This mount carries a gear motor behind a bulkhead, in line with the shaft that it drives. z = 0 is the bulkhead's face.

The bulkhead has three M3 threads on a 32 mm circle, and a recess of 19 mm in which a ball bearing's outer ring lies 1.5 mm deep; your piece must keep that ring in. The motor, 22 mm across and 82 g, has its face at z = 20.5. It has a pilot of 12 mm, 2 mm high, and four M2.5 threads on a 17 mm circle, 4 mm deep.

Between them a coupling of 12 mm turns, from z = −1.5 to 15.5. Its two set screws, at z = 4 and 12, must be within reach from the side when motor and shaft are in place. All of it slides into a tube with a 44 mm bore. The motor reacts with up to 0.45 N m. The room is dry. One a year.

The motor has to sit true to the shaft, so its pilot alone centres it, in a bore of 12.2 mm. The four M2.5 holes are 3.1 mm wide, so the screws go in wherever printing puts them. On the other side a spigot of 18.7 mm enters the bearing's recess by 1.5 mm. It centres the mount and holds the outer ring at once.

Between the two ends stands a barrel 26 mm across, hollowed to 15.2 mm, which leaves 1.6 mm round the coupling. A 3 mm plate closes it toward the motor. The motor's screws come from inside, through pockets along the barrel's wall. A slot 12.5 mm long in one side lets a hex key reach both set screws.

The flange is 41 mm across, so it passes the tube, and 4 mm thick. In a jam its three screws share 0.45 N m / 16 mm = 28 N, which is little. Sintered PA12 is strong enough, and gives the pockets and the side slot in one go.

CAD program (CadQuery, mm):

```python
"""Motor mount."""

import cadquery as cq

M3_CLEAR = 3.4
MOUTH_D = 50
MOUNT_AT = 327.5
MOTOR_AT = 348
BEARING = (6, 19, 6)
BEARING_AT = 320
MOUNT_PCD = 32
MOUNT_FLANGE = 4
COUPLING_D = 12
COUPLING_SCREWS = (5.5, 13.5)
COUPLING_AT = BEARING_AT + BEARING[2]
MOTOR_PILOT = 12
MOTOR_PCD = 17
MOTOR_PLATE = 3
MOTOR_SCREW_CLEAR = 3.1  # ISO 273 coarse for M2.5: the pilot alone centres the motor

height, pilot = MOTOR_AT - MOUNT_AT, MOUNT_AT - COUPLING_AT

body = (
    cq.Workplane("XY")
    .circle(MOUNT_PCD / 2 + 4.5)
    .extrude(MOUNT_FLANGE)
    .union(cq.Workplane("XY").circle(13).extrude(height))
    .union(cq.Workplane("XY").circle(BEARING[1] / 2 - 0.15).extrude(-pilot))
)

plate = cq.Workplane("XY", origin=(0, 0, height - MOTOR_PLATE))
coupling_room = plate.circle(COUPLING_D / 2 + 1.6).extrude(-height)
screw_heads = plate.polarArray(MOTOR_PCD / 2, 45, 360, 4).circle(2.9).extrude(-height)

base = cq.Workplane("XY", origin=(0, 0, -pilot - 1))
through = height + pilot + 2
motor_holes = (
    base.polarArray(MOTOR_PCD / 2, 45, 360, 4)
    .circle(MOTOR_SCREW_CLEAR / 2)
    .extrude(through)
)
pilot_hole = base.circle(MOTOR_PILOT / 2 + 0.1).extrude(through)
mount_holes = (
    base.polarArray(MOUNT_PCD / 2, 60, 360, 3).circle(M3_CLEAR / 2).extrude(through)
)

key_slot = (
    cq.Workplane("YZ")
    .center(0, sum(COUPLING_SCREWS) / 2 - pilot)
    .slot2D(12.5, 4.5, 90)  # the key reaches the coupling's set screws
    .extrude(MOUTH_D)
)

result = (
    body.cut(coupling_room)
    .cut(screw_heads)
    .cut(motor_holes)
    .cut(pilot_hole)
    .cut(mount_holes)
    .cut(key_slot)
)
```
